This is a servo's last gear with its shaft. Datum: the wheel's underside.

- Drive: a hardened 10-tooth pinion, module 0.5, 25 degrees, shifted +0.2, 11 mm away, toothed from z 0 to 4.6. Ratio 3.4.
- Bearings, both 6 x 10 x 2.5: one in the housing's boss from z 6.7, under a 6.2 mm shaft hole that ends at z 10.3; one on a fixed post from z -1.4, whose outer ring you carry.
- Another wheel's rim comes within 3.56 mm of the axis from z 4.6 to 6.4.
- Position sensor: a split blade from below, 1.5 mm thick and 3 wide, ending at z 4.5; no play allowed.
- Stop: a 2 x 5 mm steel pin at 6.2 mm radius, opposite the pinion, top at z 6.4.
- Horn: 25-tooth spline, 5.9 mm across, 3.9 long, top at z 15, with an M3 screw.

Crashes bring 1.57 N m and 157 N sideways on the spline. Greased; 50,000 a year.

The ratio gives 34 teeth and a wheel 17.8 mm across. The tooth force is 1.57 / 0.0085 = 185 N. With a 4.3 mm face I estimate 273 MPa in the roots, under the yield of free-cutting brass at about 310, so brass bar will do. It is turned in two set-ups, then the wheel is hobbed and the slot and spline are milled.

A 12 mm skirt round the lower bearing leaves 1 mm of wall. The journal is 5.995 mm and the lower seat 10.005, so both bearings slide on and no press force goes through the balls. The collar is 6.6 mm across, which clears the neighbouring rim by 0.26 mm.

The sensor's slot is 1.41 mm wide, so the 1.5 mm blade springs shut in it without play.

The neck under the spline is 5.1 mm round an M3 thread. At 1.57 N m it sees about 69 MPa in torsion.

The model, in CadQuery:

```python
"""Output gear. It is built with z = 0 at the wheel's underside; WHEEL_4_Z, the bearings' Z, SPLINE_TOP and the boss's tops count from a seam of the housing, 2.3 lower."""

import math
import cadquery as cq

EDGE_R = 0.2
STAGE_4 = (0.5, 10, 34, 0.03)  # steel on brass
PRESSURE_ANGLE, SHIFT = 25, 0.2  # pinions are shifted outward and wheels inward
FILM = 0.05  # margin for picking edges
PLAY = 0.15  # end play that outlasts the mouldings' scatter
WHEEL_4_Z, WHEEL_4_FACE = 2.3, 4.3
PIN_PRESS = 0.015  # the stop pin's reamed hole is this much under
CHAMFER, LEAD_IN = 0.1, 0.3
STOP_PIN_D, STOP_PIN_L, STOP_RADIUS, STOP_PROUD = 2, 5, 6.2, 2.1
BEARING_BORE, BEARING_D, BEARING_W = 6, 10, 2.5
LOWER_BEARING_Z, UPPER_BEARING_Z = 0.9, 9
SKIRT_D = 12  # it hangs from the output wheel round the lower bearing
BEARING_SLIP = 0.005  # the output gear slides into both bearings, so that no press acts through the balls
COLLAR_D = 6.6
RELIEF_D = 8.8
RELIEF = 0.2
SPLINE_TEETH, SPLINE_ROOT_D, SPLINE_LAND = 25, 5.24, 0.1
SPLINE_D, SPLINE_L, SPLINE_TOP, SPLINE_CHAMFER = 5.9, 3.9, 17.3, 0.4
NECK_D = 5.1
HORN_THREAD, HORN_PITCH, HORN_DEPTH, HORN_DRILL_DEPTH = 3, 0.5, 5.5, 7
SLOT_W, SLOT_L, SLOT_DEPTH = 1.41, 4.6, 3.5  # drives the potentiometer, and squeezes its split blade
BOSS_STEPS = ((13.2, 11.8), (11.5, 12.6))  # diameter, top
OUTPUT_L = SPLINE_TOP - WHEEL_4_Z
SKIRT_H = WHEEL_4_Z - LOWER_BEARING_Z
RECESS_DEPTH = BEARING_W - SKIRT_H


def tip_d(module, teeth, shift, _):
    return module * (teeth + 2 + 2 * shift)


def wheel_of(stage):
    return stage[0], stage[2], -SHIFT, stage[3]


def tooth_outline(module, teeth, shift, backlash):
    """The outline of an involute gear with round roots; one tooth points along +x."""
    alpha, pitch = math.radians(PRESSURE_ANGLE), 2 * math.pi / teeth
    base = module * teeth / 2 * math.cos(alpha)
    root, tip = module * (teeth / 2 + shift - 1.25), tip_d(module, teeth, shift, backlash) / 2
    foot = root + 0.2 * module

    def at(radius, turn):
        return radius * math.cos(turn), radius * math.sin(turn)

    def flank(part, tooth, side):
        radius = foot + part * (tip - foot)
        roll = math.acos(base / radius)
        half = (math.pi / 2 + 2 * shift * math.tan(alpha) - backlash / module) / teeth + math.tan(alpha) - alpha - math.tan(roll) + roll
        return at(radius, tooth * pitch + side * half)

    outline = cq.Workplane("XY").moveTo(*flank(0, 0, -1))
    for k in range(teeth):
        outline = (
            outline
            .threePointArc(flank(0.1, k, -1), flank(0.3, k, -1))
            .threePointArc(flank(0.65, k, -1), flank(1, k, -1))
            .threePointArc(at(tip, k * pitch), flank(1, k, 1))
            .threePointArc(flank(0.65, k, 1), flank(0.3, k, 1))
            .threePointArc(flank(0.1, k, 1), flank(0, k, 1))
            .threePointArc(at(root, (k + 0.5) * pitch), flank(0, k + 1, -1))
        )
    return outline.close()


def half_section(points):
    """A turned outline of (diameter, height) points."""
    return cq.Workplane("XZ").polyline([(d / 2, z) for d, z in points]).close()


def output_shaft():
    """Collar, bearing journal and neck, from the wheel's upper face to the spline's root; the journal fills the hole in the boss."""
    journal_d, collar, boss = BEARING_BORE - BEARING_SLIP, UPPER_BEARING_Z - WHEEL_4_Z - PLAY, BOSS_STEPS[-1][1] - WHEEL_4_Z
    return [
        (COLLAR_D, WHEEL_4_FACE), (COLLAR_D, collar), (journal_d, collar), (journal_d, boss),
        (NECK_D, boss + (journal_d - NECK_D) / 2), (NECK_D, OUTPUT_L - SPLINE_L),
    ]


def spline_blank():
    return [(SPLINE_D, OUTPUT_L - SPLINE_L + SPLINE_CHAMFER), (SPLINE_D, OUTPUT_L - SPLINE_CHAMFER), (NECK_D, OUTPUT_L)]


def spline_outline():
    """Corners of the serration: vees of 90 degrees with a land between them; one vee opens toward +x."""
    pitch = 2 * math.pi / SPLINE_TEETH
    tooth = ((SPLINE_ROOT_D, 0), (SPLINE_D, pitch / 2 - SPLINE_LAND / SPLINE_D), (SPLINE_D, pitch / 2 + SPLINE_LAND / SPLINE_D))
    return [(d / 2 * math.cos(k * pitch + turn), d / 2 * math.sin(k * pitch + turn)) for k in range(SPLINE_TEETH) for d, turn in tooth]


def output_recess():
    """The seat of the lower bearing, from its mouth inward."""
    seat_d = BEARING_D + BEARING_SLIP
    return [(seat_d + 2 * LEAD_IN, -SKIRT_H), (seat_d, LEAD_IN - SKIRT_H), (seat_d, RECESS_DEPTH), (RELIEF_D, RECESS_DEPTH), (RELIEF_D, RECESS_DEPTH + RELIEF), (0, RECESS_DEPTH + RELIEF)]


# Shaft and spline
gear = (
    cq.Workplane("XY", origin=(0, 0, OUTPUT_L - SPLINE_L))
    .polyline(spline_outline()).close()
    .extrude(SPLINE_L)
    .intersect(half_section([(0, WHEEL_4_FACE), *output_shaft(), *spline_blank(), (0, OUTPUT_L)]).revolve())
    .union(half_section([(0, WHEEL_4_FACE), *output_shaft(), (0, output_shaft()[-1][1])]).revolve())
    .copyWorkplane(cq.Workplane("XY", origin=(0, 0, OUTPUT_L)))
    .pushPoints([(0, 0)])
    .cskHole(HORN_THREAD, HORN_THREAD + 2 * CHAMFER, 90, depth=HORN_DEPTH)
    .pushPoints([(0, 0)])
    .hole(HORN_THREAD - HORN_PITCH, depth=HORN_DRILL_DEPTH)
)

# Wheel, with the bearing's recess, the drive slot and the stop pin's hole
slot_z = RECESS_DEPTH + RELIEF
gear = (
    gear
    .union(tooth_outline(*wheel_of(STAGE_4)).extrude(WHEEL_4_FACE))
    .union(cq.Workplane("XY").circle(SKIRT_D / 2).extrude(-SKIRT_H))
    .cut(half_section([(0, -SKIRT_H), *output_recess()]).revolve())
    .cut(cq.Workplane("XY", origin=(0, 0, slot_z)).slot2D(SLOT_L, SLOT_W).extrude(SLOT_DEPTH))
    .edges(cq.selectors.BoxSelector(
        (-SLOT_L / 2 - FILM, -SLOT_W, slot_z - FILM),
        (SLOT_L / 2 + FILM, SLOT_W, slot_z + FILM),
        boundingbox=True,
    ))
    .chamfer(LEAD_IN)
    .copyWorkplane(cq.Workplane("XY", origin=(0, 0, WHEEL_4_FACE)))
    .pushPoints([(-STOP_RADIUS, 0)])
    .cskHole(STOP_PIN_D - PIN_PRESS, STOP_PIN_D + 2 * EDGE_R, 90, depth=STOP_PIN_L - STOP_PROUD)
)

result = gear
```
